The solder wire feeder hangs beside the robot's head and has to stand off it by a fixed distance.

On the head's side is the edge of an upright plate, 10 thick, with two M4 threads 30 apart, one above the other. On the feeder's side is a flat plate, parallel to that edge and 24.6 away, with matching clearance holes. Two long M4 screws go through everything. The head's sheet cover lies in between, with a cut-out 52 high, centred on the screws, that runs from the plate's rear face 11 forward.

With a full spool the feeder weighs 2.6 kg, acting at most 97 out from the plate's edge. It must not sag or twist when the head stops. 300 a year.

Two loose sleeves would set the distance, but each would stand on a small ring, and a fitter would have to hold both while starting the screws. One bar gives a tall seat and is a single piece to handle.

It is 24.6 long between the plates, 10 wide like the edge that it sits on, and 50 high. That leaves 1 mm to the cover's cut-out above, below and in front. The two 4.5 mm holes are 30 apart and 10 from the ends.

The feeder's moment is at most 2.6 kg × 9.81 × 97 mm = 2.5 N m. Over the 40 mm from the upper screw to the lower edge this is about 62 N, little for M4 screws or aluminium.

The bar is milled from 6061, with the holes drilled in a jig.

The model, in FreeCAD:

```python
"""Feeder spacer."""

import FreeCAD as App
import Part
from FreeCAD import Vector

SHEET = 1.5
CLEAR = {3: 3.4, 4: 4.5, 5: 5.5, 6: 6.6, 8: 9}


def grid(us, vs):
    return [(u, v) for u in us for v in vs]


TOOL_X = -250
HEAD_W = 116
BACK_T = 10
BACK_HALF = HEAD_W / 2 - SHEET - 0.1
FEEDER_AT = (-337, 330, 651)
FEED_PLATE_T = 6
FEED_MOUNT = grid([50], (60, 90))

FEED_GAP = TOOL_X - BACK_HALF - FEEDER_AT[0] - FEED_PLATE_T

span = FEED_MOUNT[1][1] - FEED_MOUNT[0][1]
spacer = Part.makeBox(FEED_GAP, BACK_T, span + 20, Vector(0, -BACK_T / 2, -10))
for y, z in grid([0], (0, span)):
    spacer = spacer.cut(Part.makeCylinder(CLEAR[4] / 2, FEED_GAP, Vector(0, y, z), Vector(1, 0, 0)))

result = spacer
Part.show(result)
```
